A hand winch lifts a mast by a rope that turns over a sheave under the fixed mast's top bar. This part hangs the sheave's axle from that bar. Datum: the sheave's axis.

- The bar is 40 mm square tube with 4 mm corner radii. Its underside is 46 mm above the axis and spans from 30 mm behind to 10 mm ahead.
- The axle is held on one side only. Its 22 mm hexagon seats 14 mm from the rope's plane, and an M10 stud with a nut goes through.
- Both rope falls run down, 38 mm ahead and behind. The winch slips at 230 kg of pull.
- The moving mast passes 60 mm ahead.
- 100 a year.

Two falls at 230 kg put 4.5 kN on the axle, beside the lug rather than in line with it. That sideways offset sets the thickness.

I use 12 mm S235 plate, laser-cut and welded to the bar. The load is then 20 mm from the plate's middle and bends the root with 90 N m. With the direct pull and the small offset across the bar, the root sees about 150 MPa. In 8 mm plate the same sum gives about 290 MPa, beyond yield.

The root is 32 mm long, from 26 mm behind the axis to 6 mm ahead. That is exactly the flat of the bar's underside between its corner radii. Lower down the plate widens to 40 mm at the axis to seat the hexagon round an 11 mm hole. The free corners are rounded.

The model, in CadQuery:

```python
"""Top sheave lug, drawn lying flat: the origin is on the sheave's axis, x points ahead and y up."""

import cadquery as cq

TUBE = 40
HALF = TUBE / 2
THICK = 8
HEAVY = 12
CLEAR = {4: 4.5, 5: 5.5, 6: 6.6, 8: 9, 10: 11}  # ISO 273 medium
MAST_X, MAST_LOW, MAST_L = 135, 265, 1505
MAST_TOP = MAST_LOW + MAST_L
MAST_BARS = (390, 1510, MAST_TOP - HALF)
ROPE_X = 183
SHEAVE_D = 86
SHEAVE_R = 38
TOP_SHEAVE = cq.Vector(ROPE_X - SHEAVE_R, 300, MAST_TOP - TUBE - SHEAVE_D / 2 - 3)


def lug(corners, holes, thickness=THICK):
    """A lug of plate from its corners (x, y, radius), with holes (diameter, x, y)."""
    piece = cq.Workplane("XY").polyline([c[:2] for c in corners]).close().extrude(thickness)
    for x, y, r in corners:
        if r:
            piece = piece.edges(cq.selectors.NearestToPointSelector((x, y, thickness / 2))).fillet(r)
    for d, x, y in holes:
        piece = piece.cut(cq.Workplane("XY").center(x, y).circle(d / 2).extrude(thickness))
    return piece


rear, top = MAST_X - HALF - TOP_SHEAVE.x, MAST_BARS[2] - HALF - TOP_SHEAVE.z

result = lug([(-22, -18, 14), (17, -18, 14), (17, 12, 10), (rear + 36, top, 0), (rear + 4, top, 0)], [(CLEAR[10], 0, 0)], HEAVY)
```
